- Connects a G1/4 hose fitting (female port to ISO 228) to a moulded plastic valve body.
- Datum: the body's end face, on the port's axis.
- Socket in the body: 15 bore for the first 2.2 mm, then M14 x 1 to a depth of 10.5. Airways start at 12; nothing may reach them.
- Seal: O-ring 12.5 x 1.5 in the 15 bore.
- Fitters hold it with a 17 mm spanner while they tighten the hose fitting.
- Room: 22 wide, and 16 outward from the face.
- Loads: 6 bar inside; a snagged hose pulls 100 N sideways at the outer end.
- Flow: 320 l/min.
- Indoor air, dusty, up to 50 °C.
- 5,000 a year.

Hose fittings come and go, and a pipe thread cut in plastic would take that wear. This piece takes it instead, turned from aluminium and anodised.

The hexagon is 17 mm across flats, with its corners turned to 19 mm. It is 13.5 mm long, to hold 10 mm of G1/4 thread and the tap's run-out. About 1.9 mm of wall remains outside the thread at the flats. The end face runs out to the flats, so the fitting's seal gets all of it.

The M14 shank is 9.5 mm long and ends 1 mm before the socket's thread does. At its root a 12.6 mm neck leaves 1.2 mm for the O-ring's 1.5 mm cord. That neck, with an 8 mm bore, is also the weakest section in bending: 100 N × 15.7 mm / 164 mm³ = 9.6 MPa, which is little for this alloy. The bore's 50 mm² hardly throttles the flow.

The part in build123d (millimetres):

```python
"""Inlet insert."""

from build123d import *

PLAY = 0.1
SQUEEZE = 0.8  # what is left of an O-ring's cord
CORD = 1.5
G14_D, G14_CORE = 13.157, 11.8  # G1/4
PIPE_DEPTH, PIPE_CORE_DEPTH = 10, 12.2
INLET_AF, INLET_D, INLET_L = 17, 19, 13.5
PORT_CHAMFER, PORT_MOUTH = 1.3, 0.1  # the end face runs out to the flats, as a fitting's seal needs all of it
INLET_BORE = 8
SPIGOT_D = 14
INLET_SPIGOT_L = 9.5
SOCKET_SEAL_D = 15
SOCKET_SEAL_L = 2.2


def outline(points):
    with BuildSketch() as sketch:
        with BuildLine():
            Polyline(*points, close=True)
        make_face()
    return sketch.sketch


def turned(points, at=Plane.XY):
    """A body of revolution about the plane's Z from (radius, height) corners."""
    with BuildPart() as body:
        with BuildSketch(Plane.XZ):
            add(outline(points))
        revolve(axis=Axis.Z)
    return body.part.moved(at.location)


def insert_outside(af, d, length, spigot):
    """A port insert: the hexagon stands on z = 0, the spigot points down."""
    relief = SOCKET_SEAL_D / 2 - SQUEEZE * CORD
    return [(SPIGOT_D / 2 - 0.7, -spigot), (SPIGOT_D / 2, 0.7 - spigot), (SPIGOT_D / 2, -SOCKET_SEAL_L), (relief, -SOCKET_SEAL_L), (relief, 0),
            (d / 2 - 0.5, 0), (d / 2, 0.3), (d / 2, length - PORT_CHAMFER), ((af - PLAY) / 2, length)]


def pipe_thread(d, core, length):
    return [(core / 2, length - PIPE_CORE_DEPTH), (core / 2, length - PIPE_DEPTH), (d / 2, length - PIPE_DEPTH), (d / 2, length - PORT_MOUTH),
            (d / 2 + PORT_MOUTH, length)]


INLET_OUT = insert_outside(INLET_AF, INLET_D, INLET_L, INLET_SPIGOT_L)
INLET_IN = [(INLET_BORE / 2, -INLET_SPIGOT_L), (INLET_BORE / 2, INLET_L - PIPE_CORE_DEPTH), *pipe_thread(G14_D, G14_CORE, INLET_L)]
outside = INLET_OUT
inside = INLET_IN
af = INLET_AF

with BuildPart() as insert:
    add(turned(outside + inside[::-1]))
    with BuildSketch(Plane.XY.offset(outside[0][1])):
        RegularPolygon(af / 2, 6, major_radius=False)
    extrude(amount=outside[-1][1] - outside[0][1], mode=Mode.INTERSECT)

result = insert.part
```
